One tray of a delivery robot is held only from a mast at its front; this part carries it, with 10 kg anywhere on it. Distances are rearward from the mast's back face and down from the tray's underside. The mast is 80 mm wide and 40 mm deep, and leans rearward by 5 degrees. On its sides' middle lines are M6 nuts, 0.6 mm proud, 20 and 52 mm down. The tray's 3 mm aluminium plate has pairs of M4 screws 44 mm apart at 22, 122 and 222 mm, and its far rim is at 324 mm. Two lamp leads come down through the plate beside the mast, 52 mm off the middle, and must reach couplings of 8 x 26 x 6 mm hidden under the tray, 54 mm back. Guests see it from below; 500 a year.

Full load at the far rim puts 100 N × 0.344 m = 34 N m on the mast. A channel opening downward takes that with little weight, and hides the couplings. I cut it from 2.5 mm S235, fold it twice and powder coat it.

Its sides run forward as fins, 81.2 mm apart inside, so they clasp the mast over the proud nuts. They are deepest there, 62 mm, to reach both bolts on each side. They taper to 12 mm at 156 mm, where 100 N × 0.168 m gives about 87 MPa in the channel alone.

Beyond that only a flat tail goes on to 238 mm. It lies against the plate, which carries most of the bending from there, and it holds the last two screws.

The web starts 10 mm behind the mast, and the fins' upper edges drop 10 mm in front of it. The lamp leads pass over them there. The twist from a load at one side is to be tested.

The model, in build123d:

```python
"""Upper tray arm. z = 0 is the tray's underside, and y runs rearward from a line 96.2 mm behind the mast's back face at that height.
UPPER_Z and the heights worked out from it count from the ground."""

import math
from build123d import *

BOX_Z = 226
FLOOR_T = 4
FLOOR_TOP = BOX_Z + FLOOR_T
UPPER_Z = 950
TRAY_W = 426
TRAY_REAR = 240
UPPER_FRONT = -136
ARM_T, ARM_END, ARM_FIN_END, ARM_TIP, ARM_ROOT, ARM_BOLTS = 2.5, 142, 60, 12, 62, (20, 52)
ARM_GAP = 10
MAST_Y = -199
MAST_LEAN = 5
MAST_W = 80
MAST_D = 40
FOOT_T = 4
CLEAR = {3: 3.4, 4: 4.5, 5: 5.5, 6: 6.6}  # ISO 273, medium
CLINCH = {3: (4.2, 6.3, 1.5), 4: (5.4, 7.9, 2), 6: (8.7, 11, 4)}  # self-clinching nuts: hole, body and its height
NUT_HEAD = {4: 0.5, 5: 0.6, 6: 0.6}  # how far a rivet nut holds its piece off the mast
DOWN = (Align.CENTER, Align.CENTER, Align.MAX)
tan = lambda degrees: math.tan(math.radians(degrees))
cos = lambda degrees: math.cos(math.radians(degrees))
mast_front = lambda z: MAST_Y + (z - FLOOR_TOP - FOOT_T) * tan(MAST_LEAN)
mast_back = lambda z: mast_front(z) + MAST_D / cos(MAST_LEAN)


def rounded(corners):
    """A polygon of (x, y) or (x, y, radius) corners."""
    with BuildSketch(mode=Mode.PRIVATE) as sketch:
        with BuildLine():
            Polyline([c[:2] for c in corners], close=True)
        make_face()
        for x, y, radius in (c for c in corners if len(c) == 3 and c[2]):
            fillet(sketch.vertices().sort_by_distance((x, y, 0))[0], radius)
    face = sketch.face()
    return face if face.normal_at().Z > 0 else -face


def both_sides(half):
    """The corners of the right half, followed by their mirror images."""
    return half + [(-c[0], *c[1:]) for c in reversed(half)]


def folded(path, t, r=None):
    """Section of sheet that lies to the left of the path, bent at its corners to the inside radius r."""
    r, path = r or t, [Vector(p) for p in path]
    ways = [(b - a).normalized() for a, b in zip(path, path[1:])]
    right, left = [], []
    for p, a, b in zip(path, [ways[0], *ways], [*ways, ways[-1]]):
        turn, q = a.cross(b).Z, p + Vector(-a.Y - b.Y, a.X + b.X) * (t / (1 + a.dot(b)))
        radii = (0, 0) if abs(turn) < 1e-6 else (r + t, r) if turn > 0 else (r, r + t)
        right.append((p.X, p.Y, radii[0]))
        left.append((q.X, q.Y, radii[1]))
    return rounded(right + left[::-1])


def holes(points, d, plane=Plane.XY, depth=None):
    """Holes at points of the plane: through all, or so deep below it."""
    with Locations(*[plane.location * Pos(*p) for p in points]):
        Cylinder(d / 2, depth or 2000, align=DOWN if depth else (Align.CENTER,) * 3, mode=Mode.SUBTRACT)


UPPER = (TRAY_W, UPPER_FRONT, TRAY_REAR, UPPER_Z)


def arm_screws(level):
    first = mast_back(level[3]) + ARM_GAP + 12
    return [(s * 22, first + k * (ARM_END - 16 - first) / 2) for k in range(3) for s in (-1, 1)]


def arm_bolts(level):
    """y and z of the bolts in the mast's sides."""
    return [((mast_front(z) + mast_back(z)) / 2, z) for z in (level[3] - drop for drop in ARM_BOLTS)]


level = UPPER

z, half = level[3], MAST_W / 2 + NUT_HEAD[6]
root, front, bend = mast_back(z) + ARM_GAP, mast_front(z - ARM_ROOT), 2 * ARM_T
knee = root + 78
with BuildPart() as arm:
    with BuildSketch(Plane.XZ):
        add(folded([(-half, -ARM_ROOT), (-half, -ARM_T), (half, -ARM_T), (half, -ARM_ROOT)], ARM_T))
    extrude(amount=250, both=True)
    with BuildSketch(Plane.YZ):
        add(rounded([(root, 0), (root, -bend - 5, 2), (front + 7, -bend - 5, 4), (front + 3, -ARM_ROOT, 6), (root, -ARM_ROOT, 10),
                     (knee, -ARM_TIP - (ARM_FIN_END - knee) * tan(5), 30), (ARM_FIN_END, -ARM_TIP, 2), (ARM_FIN_END, 0)]))
    extrude(amount=MAST_W, both=True, mode=Mode.INTERSECT)
    with BuildSketch():  # the web's flat tail
        add(rounded(both_sides([(half - bend, ARM_FIN_END), (half - bend, ARM_END, 8)])))
    extrude(amount=-ARM_T)
    holes(arm_screws(level), CLINCH[4][0])
    holes([(y, height - z) for y, height in arm_bolts(level)], CLEAR[6], Plane.YZ)

result = arm.part
```
